Index-finger button in the far wall of a toy remote; two in each, 200,000 a year.

Datum: the wall's outside at the seam, in the middle of the button's opening. "In" means toward the board. The opening is 21 mm wide at the seam, 20.3 at its top and 6.95 high. A side-push switch has its plunger's tip 6.8 mm in and 2.7 mm up; it clicks after 0.2 mm at 2.2 N. The board's top is 2 mm up and its edge 7.1 mm in.

The lower shell offers two upright keys, 1.3 mm wide, at 7.85 mm either side of the middle, from 1.25 to 5.05 mm in. Between them is a post, 2 mm wide, whose front is 1 mm in. All three are 4 mm high.

Children press hard. The post has to take that force, but the switch must always click first, whatever the tolerances.

Click first, then stop: that needs some give between finger and switch, and I mould it into the button. It is a hollow ABS shell, 20 x 6.5 mm, cored from below, with 1.3 mm walls and a curved front 2.2 mm proud.

Its back lies just behind the two keys, which guide the button and keep it in. A pad on the back stands 0.15 mm from the plunger, which then travels 0.2 mm. Under the switch's 2.2 N the back itself gives 0.02 to 0.1 mm, so the click comes after 0.37 to 0.45 mm. A rib inside meets the post after 0.65 mm. That leaves 0.2 to 0.28 mm for tolerances; together they must stay under 0.2 mm, or the post can stop the button before the click.

A slot frees the back from the roof. The back is then a beam held at its ends, 17 mm apart, with a stiffness of 22 to 90 N/mm. By the time the rib meets the post it has bent by 0.65 - 0.15 - 0.2 = 0.3 mm. Depending on how far its ends turn, this gives 19 to 37 MPa. Where tolerances add 0.2 mm to the bend, it is 0.5 mm and the stress 31 to 62 MPa, while ABS yields at about 40 MPa; its life is to be tested at 0.5 mm.

The bent back bears on the switch with 7 to 27 N, at 0.5 mm with up to 45 N, and the post takes only what a child presses beyond that. The switch's permitted load is still to be checked against 45 N; if it is lower, the back must be made softer. It then gives more under the 2.2 N, and the rib must meet the post later by as much, or the tolerances lose their 0.2 mm. With half the stiffness the rib meets the post after 0.75 mm, and the switch bears at most 27 N, tolerances included.

Low down, the back is stepped in by 0.4 mm, which leaves about 0.4 mm to the board's edge at full press.

The part in build123d (millimetres):

```python
"""Shoulder button. Cored from below. A pad on its back works the side switch; then its rib meets the shell's post, by when the back has given 0.3."""

import math
from build123d import *

DRAFT = 1
SHOULDER = (20, 2.2, 6.5)
SHOULDER_R = 34
SHOULDER_REACH = 6.4
SHOULDER_Z = 0.15
SHOULDER_WALL = 1.3
SHOULDER_PAD = 0.25
SHOULDER_STOP = 0.65
STOP_POST = (2, 3.5, -1)
PANEL_Z, PANEL_T = 0.8, 1.2  # the remote's board
PANEL_TOP = PANEL_Z + PANEL_T


def lean(height, angle=DRAFT):
    """How far a drafted wall moves over that height."""
    return height * math.tan(math.radians(angle))


def rounded_outline(corners):
    """A face through corners (u, v, radius)."""
    with BuildSketch() as outline:
        with BuildLine():
            Polyline([c[:2] for c in corners], close=True)
        make_face()
        for u, v, radius in corners:
            if radius:
                fillet(outline.vertices().sort_by_distance((u, v, 0))[0], radius)
    return outline.sketch


def drafted_block(length, width, radius, z0, z1, at=(0, 0), angle=DRAFT):
    """A block with round corners that has its full size at z0 and narrows toward z1."""
    with BuildPart() as block:
        with BuildSketch(Plane.XY.offset(z0)):
            with Locations(at):
                RectangleRounded(length, width, radius)
        extrude(amount=z1 - z0, taper=angle)
    return block.part


def shoulder_form(inset=0.0):
    """The button's outside, or with an inset the room in it. The origin is the brief's datum; x runs along the wall, y outward, z up."""
    width, proud, high = SHOULDER
    radius, top = SHOULDER_R - inset, SHOULDER_Z + high - inset
    with BuildPart() as drum:
        with BuildSketch(Plane.XZ):
            add(rounded_outline([(0, SHOULDER_Z, 0), (radius, SHOULDER_Z, 0), (radius - lean(high - inset), top, 0 if inset else 1), (0, top, 0)]))
        revolve(axis=Axis.Z)
    with BuildPart() as form:
        with BuildSketch(Plane.XY.offset(SHOULDER_Z)):
            with Locations((0, inset - SHOULDER_REACH)):
                Rectangle(width - 2 * inset, 20, align=(Align.CENTER, Align.MIN))
        extrude(amount=high + 1, taper=DRAFT)
        with Locations((0, proud - SHOULDER_R)):
            add(drum.part, mode=Mode.INTERSECT)
    return form.part


def shoulder_rebate():
    """Lets the button's back pass over the board's edge."""
    return drafted_block(SHOULDER[0] + 4, 4, 0.5, SHOULDER_Z, PANEL_TOP + 0.3, (0, 0.4 - 2 - SHOULDER_REACH), 3)


def shoulder_slot():
    """Frees the button's back from its top, so that the back is a spring between its two ends."""
    return drafted_block(SHOULDER[0] - 2 * SHOULDER_WALL - 0.4, 1.1, 0.2, SHOULDER_Z, SHOULDER_Z + SHOULDER[2], (0, SHOULDER_WALL + 0.6 - SHOULDER_REACH), 0.5)


top, rib = SHOULDER_Z + SHOULDER[2], STOP_POST[2] + SHOULDER_STOP
with BuildPart() as button:
    add(shoulder_form())
    add(shoulder_form(SHOULDER_WALL), mode=Mode.SUBTRACT)
    add(drafted_block(1.1, 2, 0.1, SHOULDER_Z, top - SHOULDER_WALL + 0.1, (0, rib + 1), -DRAFT))
    add(drafted_block(4, 1, 0.1, PANEL_TOP + 0.3, top - 1, (0, 0.5 - SHOULDER_REACH - SHOULDER_PAD), 0.5))
    add([shoulder_rebate(), shoulder_slot()], mode=Mode.SUBTRACT)

result = button.part
```
